A powered fist presses what it holds against a flat metal palm plate, which needs a soft, non-slip face. From the plate's centre (up, outward), the finger posts begin 28 mm outward, the thumb's root begins 51 mm up, a heel block begins 50 mm down, and a screw head 7.6 mm across sits at (41, -30), with others, 9.5 mm across, at (16, -59) and (-50, -35). Four fingers press with about 300 N, tools may be oily, and two pads are needed a year.

Nitrile rubber suits a face that grips tools and meets oil. For two pieces a year I cut it by laser from 2 mm sheet, which needs no die.

It is a plain rectangle, 72 mm high and 56 wide, with 10 mm corners, centred 14 mm inward of the plate's centre. There it lies in the clear field between thumb, heel and finger posts, and its edge passes the nearer screw head with about 1 mm to spare, so it needs no holes.

At 300 N spread over its 3,950 mm² the pressure is under 0.1 MPa. A hard edge will press far more locally, but 2 mm still gives enough to seat it, and a thicker pad would take room from the hand's opening. It is glued over its whole face, which holds the thin sheet against being rubbed off. The round corners give it no point from which to peel.

The model, in FreeCAD:

```python
"""Palm pad, drawn about its own centre, which lies 14 mm inward of the plate's: x up, y outward, z out of the plate from the glued face."""

import FreeCAD as App
import Part
from FreeCAD import Vector

PALM_PAD, RUBBER_T = (72, 56, -14), 2  # high, wide, middle

length, width = PALM_PAD[:2]
corner = 10
thickness = RUBBER_T

piece = Part.makeBox(length, width, thickness, Vector(-length / 2, -width / 2, 0))
upright = [e for e in piece.Edges if e.BoundBox.ZLength > thickness / 2]
piece = piece.makeFillet(corner, upright)

result = piece
Part.show(result)
```
